At the centre of a regulator's diaphragm, this part holds the layers together and carries the relief valve's rubber.

Heights are from the chamber floor on which it rests when the main valve is fully open:
- Diaphragm: 1.1 mm thick, 12.2 mm hole, lower face at 1.5. It must be squeezed to 0.9 mm.
- Above it lies a steel plate, 1.2 mm thick with a 7.1 mm hole, to be fastened permanently.
- From below comes a valve stem, 4.9 mm diameter, its flat tip at 0.7.
- A rubber disc, 6 mm diameter and 1 mm thick with a 1.8 mm hole, is bonded in. The tip should press 0.1 mm into it.
- Excess air escapes upward through the middle.
- Down on the floor it takes up to 585 N from a spring of 18.4 mm mean diameter.
- The floor has a groove 3.2 mm wide at 9.4 mm mean radius, round rather more than half of the circle.
- Compressed air with some moisture. 20,000 a year.

The part is a stepped rivet, turned from bar. Its tail has to spread without splitting, so I use C260, a ductile lead-free brass.

The flange is 18 mm across and 1.5 mm thick, which puts solid metal almost straight below the spring's coil. Its outer 1.2 mm hangs over the floor's groove. With all 585 N at the rim, that bends it to about 38 MPa, which C260 bears easily. A 12 mm step rises 0.9 mm above it. The plate lands on that step, so the diaphragm is squeezed by exactly 0.2 mm however hard the staking press hits.

The tail is 7 mm outside and 5 mm inside. That 1 mm wall rolls over into a head 8.6 mm across, wider than the plate's hole.

The pocket underneath is 6 mm wide and 1.6 mm deep. The 1 mm rubber leaves a 0.6 mm mouth that keeps the stem's tip roughly central, and the tip at 0.7 bites in by 0.1. Air leaves through a 1.5 mm hole.

The model, in OpenSCAD:

```openscad
// Relief seat, drawn with its tail already staked.
// It is turned with a straight tail, 7 mm outside and 5 mm inside,
// that stands about 1.8 mm above the plate: the same volume as the head.

$fn = 96;

CLAMPED_T = 0.9;
PLATE_T = 1.2;
HUB_D = 18;
HUB_T = 1.5;
HUB_STEP_D = 12;
RELIEF_D = 1.5;
POCKET_D = 6;
POCKET_H = 1.6;
RIVET_D = 7;
RIVET_BORE = 5;
RIVET_HEAD_D = 8.6;
RIVET_HEAD_H = 0.9;
RIVET_Z = HUB_T + CLAMPED_T + PLATE_T;

step = HUB_T + CLAMPED_T;
top = RIVET_Z + RIVET_HEAD_H;
eps = 0.01;

module body() {
    cylinder(d = HUB_D, h = HUB_T);
    cylinder(d = HUB_STEP_D, h = step);
    cylinder(d = RIVET_D, h = RIVET_Z + eps);
    translate([0, 0, RIVET_Z])
        cylinder(d = RIVET_HEAD_D, h = RIVET_HEAD_H);
}

module seat() {
    difference() {
        body();

        // Relief hole, with the rivet's bore above it
        translate([0, 0, -eps])
            cylinder(d = RELIEF_D, h = top + 2 * eps);
        translate([0, 0, RIVET_Z - PLATE_T / 2])
            cylinder(d = RIVET_BORE, h = RIVET_HEAD_H + PLATE_T / 2 + eps);

        // The relief seal is bonded into this pocket, whose mouth centres on the stem
        translate([0, 0, -eps])
            cylinder(d = POCKET_D, h = POCKET_H + eps);
    }
}

seat();
```
